- Service lid over the electronics in a tug's nose, opened by dealers with one key: 120 a year.
- Datum: centre of the roof opening, y forward.
- Roof opening: 366 x 202 mm, corner radius 6 mm, in 2.5 mm sheet. The lid must lie flush with the roof's top.
- A frame under the roof, with an opening of 350 x 170 mm centred at (0, -8), carries foam 1.5 mm thick, which seals when squeezed by a third.
- Two hinges at the rear edge, leaves on top: M4 screws at x = ±75 and ±105, y = -81.5.
- One M5 screw into the frame at (0, 88).
- It swings back about 130° and leans on the vehicle's taller body.
- Hand loads only. Workshop dust; no rain.

Flushness decides the thickness. The roof is 2.5 mm thick and the squeezed foam takes 1.0 mm, so 1.5 mm is left for the lid. I cut it flat from S235 by laser and coat it white. It needs no bends, because the frame supports its edges all round when it is shut, and at 0.86 kg it is light enough for one hand. That hand would find no hold on the sheet alone, since the lid lies flush with only 1 mm round it, so a 4.5 mm hole at (0, 60) takes a small pull knob on an M4 screw.

The outline is 364 x 200 mm with 5 mm corners, which leaves an even 1 mm gap in the opening.

Four 4.5 mm holes take the hinge screws, with nuts behind, since 1.5 mm is too thin to thread. Three 5.5 mm holes along the front edge, at (0, 88) and (±160, 88), take the closing screws, opposite the hinges. All three screws are M5 and turn with the same key.

The middle screw alone wouldn't squeeze the foam at the front corners, 182 mm away. Even soft foam that pushes back with 10 kPa puts 0.23 N/mm on the front edge, where it is 23 mm wide, and would bend the flat lid by 0.23 x 182⁴ / (8 x 210000 x 56) = 2.7 mm, while the squeeze is only 0.5 mm. The corners would stand up to 0.5 mm proud, with slack foam under them. Between screws 160 mm apart the same foam bends the lid by less than 0.2 mm. I ask the frame's designer for a 5.5 mm hole with an M5 nut under it at each of (±160, 88), and for a 6.6 mm hole in the foam above each.

CAD program (CadQuery, mm):

```python
"""Hatch. The centre of the roof opening is at y = 401 here, and z = 0 is the lid's underside."""

import cadquery as cq


def grid(xs, ys):
    return [(x, y) for y in ys for x in xs]


def both(size):
    return (size, -size)


CLEAR = {4: 4.5, 5: 5.5}  # ISO 273 medium
HATCH, HATCH_Y, HATCH_T, HATCH_R, HATCH_GAP = (364, 200), 401, 1.5, 5, 1
HATCH_SCREWS = grid((-160, 0, 160), (489,))  # the outer two squeeze the foam at the front corners
HATCH_KNOB = (0, 461)  # M4, for a pull knob
LEAF_HOLES = grid(both(15), (19,))
HATCH_HINGES = grid(both(90), (HATCH_Y - (HATCH[1] + HATCH_GAP) / 2,))

HATCH_LEAF_SCREWS = [(x + u, y + v) for x, y in HATCH_HINGES for u, v in LEAF_HOLES]

hatch = (
    cq.Workplane("XY")
    .center(0, HATCH_Y)
    .rect(*HATCH)
    .extrude(HATCH_T)
    .edges("|Z")
    .fillet(HATCH_R)
    .faces(">Z")
    .workplane(origin=(0, 0, HATCH_T))
    .pushPoints(HATCH_LEAF_SCREWS + [HATCH_KNOB])
    .hole(CLEAR[4])
    .pushPoints(HATCH_SCREWS)
    .hole(CLEAR[5])
)

result = hatch
```
